Two satellite antennas per drone, 200 a year, stand upright on horizontal arm tubes of 30 mm outside diameter, and this piece holds one of them. The antenna is 20 mm in diameter, 53 mm high and 18 g, on a bonded SMA jack; on one of the two arms a 9 g whip antenna hangs from a second jack straight below, and the same piece should serve both arms. Coax from the jacks must get into the tube through a 6.2 mm hole in its side, level with its axis, without chafing in rain and vibration, and the piece has to go on and off without marking the tube.

The load is less than 30 g of antennas under vibration, while the shape has bores crossing in three directions, so I print it in PA12. A ring of 37 mm outside and 18 mm long goes round the tube with 0.2 mm of play. One M3 screw through a slit lug closes it.

A 20 mm post rises to 24 mm above the tube's axis and matches the antenna's foot. A 16 mm post goes down to 38 mm for the whip. Both have a 6.4 mm bore for the jack, and a 4 mm side hole lets each coax out. The cables then enter the tube through a 6.2 mm hole in the ring, in line with the tube's own. A nylon sleeve through both holes guards the coax and also keeps the ring from turning.

The model, in build123d:

```python
"""Antenna clamp. x along the arm."""

from build123d import *

CLEAR = {2.5: 2.9, 3: 3.4, 4: 4.5}  # clearance holes
TUBE_D = 30
SMA_HOLE = 6.4
POST_RING = (37, 18)
POST_TOP_Z = 24
POST_UNDER = (16, -38)
GNSS = (20, 53)
COAX_HOLE = 6.2
COAX_EXIT = 4
COAX_EXIT_ZS = (20.5, -24)
UP = (Align.CENTER, Align.CENTER, Align.MIN)
DOWN = (Align.CENTER, Align.CENTER, Align.MAX)

with BuildPart() as clamp:
    Cylinder(POST_RING[0] / 2, POST_RING[1], rotation=(0, 90, 0))
    Cylinder(GNSS[0] / 2, POST_TOP_Z, align=UP)
    Cylinder(POST_UNDER[0] / 2, -POST_UNDER[1], align=DOWN)
    fillet(clamp.edges().group_by(Axis.Z)[0], 3)
    with Locations((0, 22, 0)):
        Box(10, 11, 10)
    Cylinder(TUBE_D / 2 + 0.1, 2 * GNSS[0], rotation=(0, 90, 0), mode=Mode.SUBTRACT)
    Hole(SMA_HOLE / 2)
    with Locations(Plane.XZ):
        Cylinder(COAX_HOLE / 2, POST_RING[0], align=UP, mode=Mode.SUBTRACT)
        with Locations(*[(0, z) for z in COAX_EXIT_ZS]):
            Cylinder(COAX_EXIT / 2, POST_RING[0], align=UP, mode=Mode.SUBTRACT)
    with Locations((0, 22, 0)):
        Box(GNSS[0] + 2, 20, 1.5, mode=Mode.SUBTRACT)
    with Locations((0, 23, 0)):
        Hole(CLEAR[3] / 2)

result = clamp.part
```
